On the rear phase of an outdoor 12 kV breaker this part joins a bushing's M20 copper stem, 57 mm long and leaning 12° to the rear, to a pair of hinged disconnector blades; it carries 630 A, or 20 kA for 4 s, and 1,500 are needed a year. From the foot of the stem's thread, the level hinge axis, square to the line, passes a point 41 mm toward the blades, 12.2 mm to the front and 38.5 mm up, midway between the two blades. The blades are upright bars 36 mm high and 4.76 mm thick, with round ends of 18 mm radius and inner faces 12 mm apart; an M10 bolt and a 770 N spring press them on, they swing up by 72°, and they can push the hinge down with about 1.1 kN.

A leaning stem and upright blades need a skewed shape that is costly to mill from solid. It is therefore investment cast in brass, machined at thread, holes and contact faces, and silvered.

- **Barrel:** 46 mm high, tapped M20. A thread alone touches poorly, so a 2 mm slit lets two M8 bolts, at 5 kN each, squeeze it on the stem.
- **Foot:** 50 × 14 mm, or 700 mm², takes the current from below the hinge to the barrel at 0.9 A/mm². The blades' lower edges pass about 1.3 mm above it, so its section comes from width.
- **Web:** 7 mm thick, it stands upright between the blades with 2.5 mm free on each side. It runs into the barrel as a second path for current; there 1.1 kN at 24 mm bends 7 × 39 mm with about 15 MPa.
- **Hinge pads:** round, about 30 mm across and 12 mm over both faces, so that the blades touch only there.

The temperature after 20 kA for 4 s is to be tested.

The model, in CadQuery:

```python
"""Rear hinge clamp. Origin at the foot of the stem's thread; z runs up the leaning stem, and the blades lie toward -x."""

import math
import cadquery as cq

BUSHING_X, BUSHING_Y, OUTER_Z, SPLAY = 157, 216, 561, 12
JACKET_H = 208
BLADE_PITCH = 247
BLADE_Z = 803
TONGUE_T = 12
HINGE_X = -198
HINGE_HOLE = 10.2
CLAMP_R, CLAMP_H, CLAMP_LUG, CLAMP_SCREWS = 17, 46, 15, ((24, 11), (24, 35))  # the bolts are tightened to 8 N m, 5 kN each
CLAMP_FOOT_L, CLAMP_FEET = 66, [(40, 12), (50, 14)]  # of the middle clamp and of the outer ones, for 20 kA in 4 s
CLAMP_WEB, CLAMP_SLIT, CLAMP_RELIEF = 7, 2, (20.5, 5)  # the relief clears the end of the stem's thread

phase = 1
(wide, high), aside = CLAMP_FEET[phase], -5 * phase

# The middle of the clamp's tongue, with its origin on the blade's hinge; the outer clamps lean, and their tongues stand upright.
bushing = cq.Location((-BUSHING_X, phase * BUSHING_Y, OUTER_Z), (1, 0, 0), -phase * SPLAY)
hinge = cq.Location(cq.Plane((HINGE_X, phase * BLADE_PITCH, BLADE_Z), (1, 0, 0), (0, -1, 0)))
tongue = cq.Plane((bushing * cq.Location((0, 0, JACKET_H))).inverse * hinge)

# The web runs from the foot's end into the barrel.
start, end = (x - tongue.origin.x for x in (3 - CLAMP_FOOT_L, 3 - CLAMP_R))
web = (
    cq.Workplane(tongue)
    .workplane(offset=-CLAMP_WEB / 2)
    .polyline([(start, -CLAMP_H), (end, -CLAMP_H), (end, 3), (19, 3), (16, 18), (start, 18)])
    .close()
    .extrude(CLAMP_WEB)
)
for u, v, radius in ((19, 3, 1.5), (16, 18, 12), (start, 18, 14)):
    corner = tongue.toWorldCoords((u, v, 0)).toTuple()
    web = web.edges(cq.selectors.NearestToPointSelector(corner)).fillet(radius)
web = web.cut(cq.Workplane("XY").box(300, 300, 100, centered=(True, True, False)).translate((0, 0, -100)))

# an outer clamp's web stands beside the barrel, and meets a shoulder of it
shoulder = abs(aside) + wide / 2 - 3
barrel = (
    cq.Workplane("XY")
    .moveTo(-CLAMP_R, 0)
    .lineTo(-CLAMP_R, -shoulder)
    .lineTo(9, -shoulder)
    .lineTo(9, -CLAMP_LUG)
    .lineTo(36, -CLAMP_LUG)
    .lineTo(36, CLAMP_LUG)
    .lineTo(math.sqrt(CLAMP_R**2 - CLAMP_LUG**2), CLAMP_LUG)
    .threePointArc((0, CLAMP_R), (-CLAMP_R, 0))
    .close()
    .extrude(CLAMP_H)
    .edges("|Z and >X")
    .fillet(3)
    .edges("|Z")
    .edges(cq.selectors.BoxSelector((1, -shoulder - 1, 0), (CLAMP_R, CLAMP_LUG + 1, CLAMP_H)))
    .fillet(5)
)

# the leaning edges where the web meets the barrel
casting = (
    web.union(barrel)
    .edges()
    .filter(
        lambda e: abs(e.Center().x + CLAMP_R) < 0.01
        and e.BoundingBox().zlen > CLAMP_H / 2
        and e.BoundingBox().ylen > 1
    )
    .fillet(1.5)
)

foot = (
    cq.Workplane("XY")
    .center(-CLAMP_FOOT_L / 2, aside)
    .rect(CLAMP_FOOT_L, wide)
    .extrude(high)
    .edges("|Z")
    .fillet(4)
)

# the edges on top of the foot, inside its outline
casting = (
    casting.union(foot)
    .edges(
        cq.selectors.BoxSelector(
            (1 - CLAMP_FOOT_L, aside - wide / 2 + 1, high - 0.1),
            (1, aside + wide / 2 - 1, high + 0.1),
            boundingbox=True,
        )
    )
    .fillet(1.5)
)

# The blades bear on two round pads.
pads = cq.Workplane(tongue).circle(16.5).extrude(TONGUE_T / 2, both=True, taper=15)
pad_root = 16.5 - CLAMP_WEB / 2 * math.tan(math.radians(15))
casting = (
    casting.union(pads)
    .edges("%CIRCLE")
    .filter(lambda e: abs(e.radius() - pad_root) < 0.01)
    .fillet(0.8)
)

bore = cq.Workplane("XY").circle(10).extrude(CLAMP_H)  # tapped M20
relief = cq.Workplane("XY").circle(CLAMP_RELIEF[0] / 2).extrude(CLAMP_RELIEF[1])
slit = cq.Workplane("XY").center(20, 0).rect(40, CLAMP_SLIT).extrude(CLAMP_H)
screws = cq.Workplane("XZ").pushPoints(CLAMP_SCREWS).circle(4.5).extrude(CLAMP_LUG, both=True)
hinge_hole = cq.Workplane(tongue).circle(HINGE_HOLE / 2).extrude(TONGUE_T, both=True)

result = casting.cut(bore).cut(relief).cut(slit).cut(screws).cut(hinge_hole)
```
